- Soft core of the mattress on a treatment couch, for patients of up to 210 kg.
- Datum: top face of the support panel, its middle and its foot edge; lengths run toward the head.
- Support panel: 596 mm wide. Its edges are thin steel and must not be felt.
- Screw heads on the panel, 10.5 mm across and 3.3 mm high: at 47 and 103 mm, 211 mm to either side; at 923 and 1,025 mm, 43 mm to either side.
- Guard bases: inner faces 310 mm to either side, tops 43 mm up, from 535 to 1,339 mm.
- A separate shoulder pad begins at 1,435 mm.
- A sewn cover of 1.5 mm cloth goes round the sides and over the top.
- 40 a year.

Lying flat, the patient loads the foam with only a few kilopascals, so a plain slab is enough. It is routed to outline; at 40 a year no mould is worth making.

The slab is 50.5 mm thick. With its cloth it stands 9 mm above the guard bases, so an arm rests on the mattress before it meets their edges.

It is 607 mm wide and so laps the steel panel by 5.5 mm on each side. With the cloth on, 5 mm stays free to the guard bases. At the foot it overhangs the panel by about 30 mm and is gently bowed. The corners are rounded by 14.5 mm, which lets the cloth go round without folds.

Eight pockets, 14 mm across and 4 mm deep, take the screw heads. The foam then lies flat and nothing presses through.

CAD program (FreeCAD, mm):

```python
"""Mattress, drawn in the machine's coordinates: the support panel's top face lies at z = 682, its foot edge at y = -2525 and its middle at x = 0; y runs toward the head."""

import math
import FreeCAD as App
import Part
from FreeCAD import Vector

SUPPORT_Z = (662, 682)
MATTRESS_X, MATTRESS_Y, MATTRESS_TOP, MATTRESS_BOW, CLOTH_T = 305, (-2556, -1135), 734, 26, 1.5
PAD_CORNER = 16
TILT_AT = (-2450, 586)
LUG_X = 211
RAMP_X = 43
RAMP_Y = (-1622, -1480)
SIDES = (1, -1)


def cos(a):
    return math.cos(math.radians(a))


def tan(a):
    return math.tan(math.radians(a))


def outline(corners, z):
    """A face at height z from corners (x, y, radius)."""
    points = [Vector(x, y, z) for x, y, r in corners]
    arcs = []
    for i, corner in enumerate(points):
        r = corners[i][2]
        back = (points[i - 1] - corner).normalize()
        ahead = (points[(i + 1) % len(points)] - corner).normalize()
        half = back.getAngle(ahead) / 2
        reach = r / math.tan(half)
        middle = corner + (back + ahead).normalize() * (r / math.sin(half) - r)
        arcs.append((corner + back * reach, middle, corner + ahead * reach))
    edges = []
    for i, arc in enumerate(arcs):
        edges.append(Part.LineSegment(arcs[i - 1][2], arc[0]).toShape())
        edges.append(Part.Arc(*arc).toShape())
    return Part.Face(Part.Wire(edges))


def grown(span, by):
    return span[0] - by, span[1] + by


def both_ways(half):
    """Corners of the right half, from below upward, and those of the left."""
    return half + [(-x, v, r) for x, v, r in half[::-1]]


RAMP_SCREWS = [Vector(s * RAMP_X, y, SUPPORT_Z[1]) for s in SIDES for y in grown(RAMP_Y, -20)]
LUG_SCREWS = [Vector(side * LUG_X, TILT_AT[0] + s * 28, SUPPORT_Z[1]) for side in SIDES for s in SIDES]


def mattress_edge(inset):
    """The corners of the mattress's right half, from its foot to its head."""
    (foot, head), x, r = MATTRESS_Y, MATTRESS_X, PAD_CORNER - inset
    bow = math.degrees(math.atan(MATTRESS_BOW / (x - 110)))
    return [(110 - inset * tan(bow / 2), foot + inset, 900 - inset), (x - inset, foot + MATTRESS_BOW + inset / cos(bow) - inset * tan(bow), r), (x - inset, head - inset, r)]


profile = outline(both_ways(mattress_edge(CLOTH_T)), SUPPORT_Z[1])
foam = profile.extrude(Vector(0, 0, MATTRESS_TOP - CLOTH_T - SUPPORT_Z[1]))
foam = foam.cut([Part.makeCylinder(14 / 2, 4, p) for p in RAMP_SCREWS + LUG_SCREWS])

result = foam
Part.show(result)
```
